- A soft tread for the single wheel on a brick-built robot arm; builders also use that wheel on vehicles.
- Neighbour: an ABS rim, 52 mm across and 11 mm wide. A ring, 56 mm across and 2 mm wide, stands round its middle.
- Datum: the rim's middle plane. On one side a gear's hub comes within 6.6 mm of it; the other side is free.
- Wanted outside diameter: 70 mm.
- A hand holds the tread while it pushes the wheel onto its axle or pulls it off, with up to about 50 N along the axle.
- It must not come off or turn on the rim, and children must not be able to peel it away.
- Dry floors and desks.
- 20,000 a year.

A separate stretched ring could be peeled off, so I mould the tyre straight over the finished wheel. The TPE has to be a grade made to bond to ABS, as the common ones hardly stick to it. It fills in round the 2 mm ring, which takes the 50 N sideways as a solid key. That ring is round and straight-sided, so against turning and peeling the bond alone holds.

The tyre is 12 mm wide, half a millimetre beyond the rim on each side. It still clears the gear by at least 0.6 mm. From the 52 mm rim to the 70 mm outside there is 9 mm of soft material, enough to cut a real tread into.

Thirty-two notches a side, 2.8 mm wide and about 3 mm deep, give fingers an edge to grip. A hard floor meets only the smooth band between the rows: the notches start 3 mm from the middle plane, where the tyre is already about half a millimetre below its crown. On dry floors and desks the soft TPE grips without edges. The two rows are staggered by half a pitch, so a notch on one side always faces solid tread on the other. The shoulders slope away to the sides. The mould parts in the middle plane, and both rows of notches open outwards from there.

CAD program (build123d, mm):

```python
"""Tyre."""

from build123d import *

WALL = 1.6
BLEND = WALL / 2
TYRE_D, TYRE_WIDE, RIM_D, RIM_WIDE, RIM_KEY = 70, 12, 52, 11, 2
TREAD_NOTCHES, TREAD_NOTCH, TYRE_SHOULDER = 32, 2.8, 3


def spun(points, blends=()):
    """A solid of revolution about z, from its (radius, z) outline; the corners listed as blends are rounded."""
    with BuildPart() as solid:
        with BuildSketch(Plane.XZ) as section:
            Polygon(*points, align=None)
            for r, z in blends:
                fillet(section.vertices().sort_by_distance((r, z, 0))[0], BLEND)
        revolve(axis=Axis.Z)
    return solid.part


def both_sides(half):
    """Points of an outline above z = 0, followed by their mirror images."""
    return half + [(r, -z) for r, z in reversed(half)]


KEY_ROOT = (RIM_D / 2, RIM_KEY / 2)


def rim_outline():
    """Half of the face between wheel and tyre, from the middle outward."""
    return [(RIM_D / 2 + RIM_KEY, 0), (RIM_D / 2 + RIM_KEY, RIM_KEY / 2), KEY_ROOT, (RIM_D / 2 - 0.1, RIM_WIDE / 2)]


outer, side = TYRE_D / 2, TYRE_WIDE / 2
half = rim_outline()[1:] + [(RIM_D / 2 + 0.5, side), (outer - TYRE_SHOULDER - 1, side), (outer - 0.7, side - TYRE_SHOULDER + 0.6), (outer, side - TYRE_SHOULDER - 1.5)]
with BuildPart() as tyre:
    add(spun(half + [(outer + 0.05, 0)] + [(r, -z) for r, z in reversed(half)], both_sides([KEY_ROOT])))
    for way in (-1, 1):
        with BuildSketch(Plane.XY.offset(way * TYRE_SHOULDER)):
            with PolarLocations(outer - 1, TREAD_NOTCHES, (way + 1) * 90 / TREAD_NOTCHES):
                Rectangle(2 * TREAD_NOTCH - 1, TREAD_NOTCH)
        extrude(amount=way * side, mode=Mode.SUBTRACT)

result = tyre.part
```
